We need a vertical shaft that carries a toy's drive down through a swivelling turret to its wheels. Heights are in mm above the wheel axle's centreline.

- 3 to 7.5: a pinion with a 1.95 bore, fitted first, from below.
- 7.7 to 19.6: the turret's neck, with a 2.95 bore that must turn freely round the shaft.
- 20.2 to 21.75: a fixed bearing of 2.9 bore.
- 21.8 to 28.5: a spur gear with a 1.95 bore, pressed on from above once the shaft is in place. It meshes with two gears that stay at that height.
- 29.1 to 31.3: a closed upper bearing of 2.1 bore.

The shaft turns at about 490 rpm with 10 N mm, and sees 39 N mm if the motor stalls. Both gears must turn with it. Make 200,000 a year.

Two gears have to end at fixed heights, and one end of the shaft must pass two bearings before its gear goes on. A stepped shaft does both. The middle is 2.8 mm for 14.3 mm and runs in the lower bearing. Both ends are reduced to 2 mm, 4.5 mm long below and 9.2 mm above, so each hub is pressed home against a shoulder.

Knurls rolled on the thin ends drive the gears. Their crests measure 2.2 mm and pass the 2.95 and 2.9 mm bores without touching. The top 2.5 mm stays plain for the upper bearing, and the shaft ends at 31 mm, short of its closed end.

At this volume it is headed from steel wire and nickel plated, with nothing turned. A stall gives 16 x 39 / (π x 2³) = 25 MPa in the thin ends, which is little for steel.

CAD program (CadQuery, mm):

```python
"""Upright shaft. z = 0 is its lower end, 3 mm above the wheel axle's centreline.
BAY_TOP, BOX_FLOOR, GEAR_Z and AXLE_Z are heights above the floor that the toy runs on."""

from itertools import accumulate
import cadquery as cq

WALL = 1.5
BAY_TOP = 28
WHEEL_D = 16
AXLE_Z = WHEEL_D / 2
AXLE_PINION = (2.7, 1.8)
SHAFT_D = 2
JOURNAL_D = 2.8
BOX_FLOOR = BAY_TOP + WALL
GEAR_Z = BOX_FLOOR + 0.3
AXLE_PINION_Z = 3
UPRIGHT_L = 28
UPRIGHT_SHOULDER = GEAR_Z - AXLE_Z - AXLE_PINION_Z
UPRIGHT_STEPS = [(SHAFT_D, sum(AXLE_PINION)), (JOURNAL_D, UPRIGHT_SHOULDER - sum(AXLE_PINION)), (SHAFT_D, UPRIGHT_L - UPRIGHT_SHOULDER)]


def turned(points):
    """A profile of (radius, height) revolved about z."""
    return cq.Workplane("XZ").polyline(points).close().revolve(360, (0, 0), (0, 1))


def shaft_profile(steps):
    """Wire struck to its steps, with both ends pointed; each hub is pressed home against a shoulder.
    Diamond knurls are rolled on the seats, and grip no bore but their own hub's; their crests stand 0.1 proud and are not drawn"""
    ends = [0, *accumulate(length for _, length in steps)]
    (first, _), *shoulders, (last, top) = [(d / 2, z) for (d, _), *span in zip(steps, ends, ends[1:]) for z in span]
    return [(0, 0), (first - 0.15, 0), (first, 0.3), *shoulders, (last, top - 0.3), (last - 0.15, top), (0, top)]


steps = UPRIGHT_STEPS

wire = turned(shaft_profile(steps))

result = wire
```
